- Cover for two panel controls, a push button and a selector, on the side of a gripper's valve housing.
- It closes over a base plate already fixed to the housing's flat side. The base is 64 mm wide, with end flanges 98.9 mm apart outside.
- Each flange has two M3 nuts, 20 mm either side of the base's centre line and 8.5 mm off the housing.
- Both controls sit in one long side. Each needs a 22.5 mm hole and has a 29 mm bezel.
- Behind the panel each valve is 31 mm deep. Its ports point at the other valve and end 12 mm from its own axis; 4 mm air tubes turn from there into the housing.
- Used with gloves, among acid mist.
- Yearly need: 20.

Tubes decide the spacing here. With the controls 64 mm apart, the ports' mouths are 40 mm from each other, which gives the tubes room to turn. It also leaves 35 mm between the bezels for a gloved hand.

The box is 102 x 68 mm and 54 mm deep. The holes are halfway up its long side, and the 68 mm behind them takes the 31 mm valves. I cut it from 1.5 mm stainless 304 and fold four walls up from one sheet, with 0.2 mm seams. No welding or paint is needed.

Its end walls slip over the base's flanges with 0.05 mm a side; the free walls can spring by more than that. Four 3.6 mm holes, 8 mm from the rim, meet the M3 nuts. The rim then stands 0.5 mm off the housing and doesn't scrape it.

CAD program (build123d, mm):

```python
"""Knob box.

The origin is an outer corner of its closed face: x runs in from the controls' side, y along that side,
and z toward the housing, which is at z = 54.5.
"""

from build123d import *

X, Y, Z = Vector(1, 0, 0), Vector(0, 1, 0), Vector(0, 0, 1)
SIDES = (-1, 1)
DOWN = (Align.CENTER, Align.CENTER, Align.MAX)


def seat(point, way):
    """A place whose z axis points along way: for a screw, out of the face that its head bears on."""
    return Location(Plane(origin=point, z_dir=way))


def facing_x(x, y, z):
    """For a plate that is drawn as seen from +x, and is thick toward +x."""
    return Location(Plane((x, y, z), x_dir=Y, z_dir=X))


sheet = 1.5  # stainless covers; the inside bend radius is one thickness
bend = 2 * sheet  # outside bend radius
seam = 0.2  # gap where two flaps meet
slip = 0.05  # between the base's flange and the box's end wall, which is free to spring by more than its bend strays
cover_hole = 3.6
column_w = 60
panel_hole = 22.5
cover_w = column_w + 2 * sheet + 2 * slip
knob_w, knob_l, knob_h, knob_lean, knob_pitch = 68, 102, 54, 30, 64
knob_gap = 0.5
knob_at = facing_x(-cover_w / 2 - knob_gap - knob_h, 15, 419) * Rot(0, 0, -knob_lean)
black_at, selector_at = (knob_at * Location(Plane((0, knob_l / 2 + s * knob_pitch / 2, knob_h / 2), x_dir=Y * -s, z_dir=-X)) for s in SIDES)
knob_screws = [knob_at * seat((w, (1 + s) * knob_l / 2, knob_h - 8), Y * s) for s in SIDES for w in (14, knob_w - 14)]


def profile(*corners):
    """A closed outline through corners (x, y) or (x, y, radius)."""
    with BuildSketch() as sketch:
        Polygon(*[c[:2] for c in corners], align=None)
        for corner in corners:
            if len(corner) == 3:
                fillet(sketch.vertices().sort_by_distance((*corner[:2], 0))[0], corner[2])
    return sketch.sketch if sketch.sketch.faces()[0].normal_at().Z > 0 else Sketch([-sketch.sketch.faces()[0]])


def holes(seats, d, depth, place=Location()):
    """Holes that go in from each seat, in the piece that stands at place."""
    with Locations(*[place.inverse() * s for s in seats]):
        Cylinder(d / 2, depth, align=DOWN, mode=Mode.SUBTRACT)


def flap(start, end, height, t=sheet, wider=(0, 0)):
    """Folds a flap up from an edge of a base that lies on z = 0, to the left of start-end; wider closes the corners beside it."""
    start, end = Vector(*start), Vector(*end)
    along = (end - start).normalized()
    section = Plane(end, x_dir=along.cross(Z), z_dir=-along)
    with BuildSketch(section) as knee:
        with Locations((0, 2 * t)):
            Circle(2 * t)
            Circle(t, mode=Mode.SUBTRACT)
        Rectangle(2 * t, 2 * t, align=Align.MIN, mode=Mode.INTERSECT)
    extrude(knee.sketch, (end - start).length)
    with BuildSketch(section.offset(-wider[1])) as leg:
        with Locations((t, 2 * t)):
            Rectangle(t, height - 2 * t, align=Align.MIN)
    extrude(leg.sketch, (end - start).length + sum(wider))


corners = [(bend, bend), (knob_w - bend, bend), (knob_w - bend, knob_l - bend), (bend, knob_l - bend)]
with BuildPart() as part:
    extrude(profile(*corners), sheet)
    for k in range(4):
        flap(corners[k - 1], corners[k], knob_h, wider=(sheet - seam, sheet - seam))
    holes([black_at, selector_at], panel_hole, sheet, knob_at)
    holes(knob_screws, cover_hole, sheet, knob_at)

result = part.part
```
